Each of the two smooth rollers in a pasta machine is a tube, and this plug closes its right end and carries its gear. One design must serve both rollers, so we need 100,000 a year.

Measure from the tube's end face, outward positive, in mm. The tube is of 304 stainless, 25 outside, and ground down to 24.95 at its end, which a press fit swells back. Its seat is 22.5 in bore and 10 deep. On the rear roller the plug runs in a fixed bush of 14 bore, from 0.25 to 3.75. On the front roller it instead holds a pressed-in bush, 12 outside and 10 long, ending at 2.5, which turns on a 9.94 spindle that passes right through. The gear lies from 4 to 10. Its bore is 12.6, with two opposite keys 3.3 wide that reach in to 10.3 diameter. A fixed bracket stands at 10.5.

Allow for 5 N m and 1,250 N across the bearing. Flour gets near it, and nobody will oil it.

One plug for both rollers means a solid-looking journal outside and a bush seat inside. I turn it from 420 stainless bar, bought tempered.

The seat is 22.56 mm, 0.06 mm tight in the tube, and this press fit carries the torque without a pin. The journal is 13.9 mm, for 0.1 mm of play in the fixed bush. Inside, a 12 mm bore ends in a step at 2.5 mm, against which the spindle's bush stops; beyond it a 10.3 mm bore clears the spindle. That leaves a journal wall of only 0.95 mm, but 1,250 N acting 2 mm from the shoulder bends it with just 2,500 / 117 = 21 MPa.

The gear slides onto a 12.5 mm end. One saw cut, 3.5 mm wide and 6 mm deep, makes both key slots. Tube seat and journal are turned in one chucking, because any error between them would make the rear roller run out. The front roller turns on the bush in the 12 mm bore instead, so I bore that with the plug held by its tube seat, to run true to it.

CAD program (CadQuery, mm):

```python
"""Gear plug.

Z runs outward along the roller's axis from the middle of the roller; the tube's end face lies at ROLL_END, 88.75.
"""

import cadquery as cq

WIDTH = 180
FLANGE_T = 1
BUSH_L = 3.5
BUSH_PLAY = 0.1
FLOAT = 0.25
LARGE_BUSH = (14, 17)
ROLLER_BUSH = (10, 12)
LARGE_JOURNAL = LARGE_BUSH[0] - BUSH_PLAY
ROLL_END = WIDTH / 2 - FLANGE_T - FLOAT
CHAMFER = 0.5
SHEETER_GEAR_SEAT = 12.5
SHEETER_GEAR_WIDTH = 6
GEAR_X = WIDTH / 2 - FLANGE_T + BUSH_L + FLOAT
HUB_END = GEAR_X + SHEETER_GEAR_WIDTH
PLUG_D = 22.5
PLUG_L = 10
PLUG_TIGHT = 0.06
PLUG_SEAT, PLUG_X = PLUG_D + PLUG_TIGHT, ROLL_END - PLUG_L
HUB_BORE = 10.3
ROLLER_BUSH_TO = GEAR_X - 1.5  # the spindle's bush lies deep in the hub, toward the fixed bracket
CUTTER_D = 17
KEY_SLOT_W = 3.5
KEY_SLOT_L = 6


def key_slots(end):
    """What a saw cut across the end of a shaft takes out."""
    return cq.Workplane("XY", origin=(0, 0, end - KEY_SLOT_L)).box(
        KEY_SLOT_W, CUTTER_D, KEY_SLOT_L, centered=(True, True, False)
    )


def journal(diameter, end, way):
    """The half section of a chamfered shaft end; way 1 is the right-hand end."""
    return [(diameter / 2, end - way * CHAMFER), (diameter / 2 - CHAMFER, end), (0, end)][::way]


plug = (
    cq.Workplane("XZ")
    .polyline([
        *journal(PLUG_SEAT, PLUG_X, -1),
        (PLUG_SEAT / 2, ROLL_END),
        (LARGE_JOURNAL / 2, ROLL_END),
        (LARGE_JOURNAL / 2, GEAR_X),
        (SHEETER_GEAR_SEAT / 2, GEAR_X),
        *journal(SHEETER_GEAR_SEAT, HUB_END, 1),
    ])
    .close()
    .revolve(360, (0, 0, 0), (0, 1, 0))
    .faces("<Z")
    .workplane(origin=(0, 0, PLUG_X))
    .cboreHole(HUB_BORE, ROLLER_BUSH[1], ROLLER_BUSH_TO - PLUG_X)
    .cut(key_slots(HUB_END))
)

result = plug
```
